Inside each plug of a fibre-optic cord, a hollow post anchors the cord's aramid yarn. Two million are needed a year. Lengths are from the post's front face.

- The first 4.6 mm sits in a moulded plastic body. Side grooves leave that body only 3.67 mm wide between 1.0 and 2.8 mm.
- A crimp sleeve surrounds the post from 4.8 to 10.1 mm. Its bore is 2.8 mm before crimping, and the yarn lies between the two.
- A 0.9 mm buffered fibre runs through the post and must slide freely by 1.4 mm.
- The yarn pulls rearward with up to 50 N and may twist the post. The post must not collapse under the crimp.
- Indoor air, sometimes damp.

The crimp squeezes the post for the life of the cord, so it has to be metal. I use brass C260, cold-headed from wire: ductile enough to upset a head, and economical at two million a year. A thin nickel coat protects it in damp air.

The shaft is 2.5 mm across and 10 mm long, which leaves 0.15 mm all round for the yarn before crimping. The 1.5 mm bore clears the fibre by 0.3 mm a side. The hexagon head, 2.8 mm across flats and 1.0 mm long, is meant to be moulded into the body, where it resists both pull and twist.

Two rolled grooves, 0.8 mm wide and 0.15 mm deep, give the crimped yarn an edge to hold on. They are the weakest section: 50 N on 2.0 mm² is 25 MPa, low for brass. A 0.2 mm chamfer at the rear end eases the sleeve on.

CAD program (FreeCAD, mm):

```python
"""Crimp post, lying along x: its front face is at x = 15, not 0, and its rear end at x = 25."""

import math

import FreeCAD as App
import Part
from FreeCAD import Vector

POST_X, POST_L, POST_D, POST_BORE, POST_LEAD, HEAD_AF, HEAD_L = 15.0, 10.0, 2.5, 1.5, 0.2, 2.8, 1.0
GROOVE_D, GROOVE_W, GROOVES = 2.2, 0.8, (22.0, 23.6)
POST_END = POST_X + POST_L


def turned(outline):
    """The round body of an outline of (x, radius)."""
    points = [Vector(x, y, 0) for x, y in outline]
    face = Part.Face(Part.makePolygon(points + points[:1]))
    return face.revolve(Vector(0, 0, 0), Vector(1, 0, 0), 360)


def post_room():
    """The post's skin: its hexagon head keys it in the rear body against pull and twist, and two grooves hold the yarn."""
    r, root, half = POST_D / 2, GROOVE_D / 2, GROOVE_W / 2
    grooves = [(at + x, y) for at in GROOVES for x, y in ((-half, r), (-half, root), (half, root), (half, r))]
    skin = turned([(POST_X, 0), (POST_X, r), *grooves, (POST_END - POST_LEAD, r), (POST_END, r - POST_LEAD), (POST_END, 0)])
    corner = HEAD_AF / 2 / math.cos(math.pi / 6)
    hexagon = [Vector(POST_X, corner * math.cos(i * math.pi / 3), corner * math.sin(i * math.pi / 3)) for i in range(6)]
    head = Part.Face(Part.makePolygon(hexagon + hexagon[:1])).extrude(Vector(HEAD_L, 0, 0))
    return skin.fuse(head).removeSplitter()


bore = Part.makeCylinder(POST_BORE / 2, POST_L + 2, Vector(POST_X - 1, 0, 0), Vector(1, 0, 0))
post = post_room().cut(bore)

result = post
Part.show(result)
```
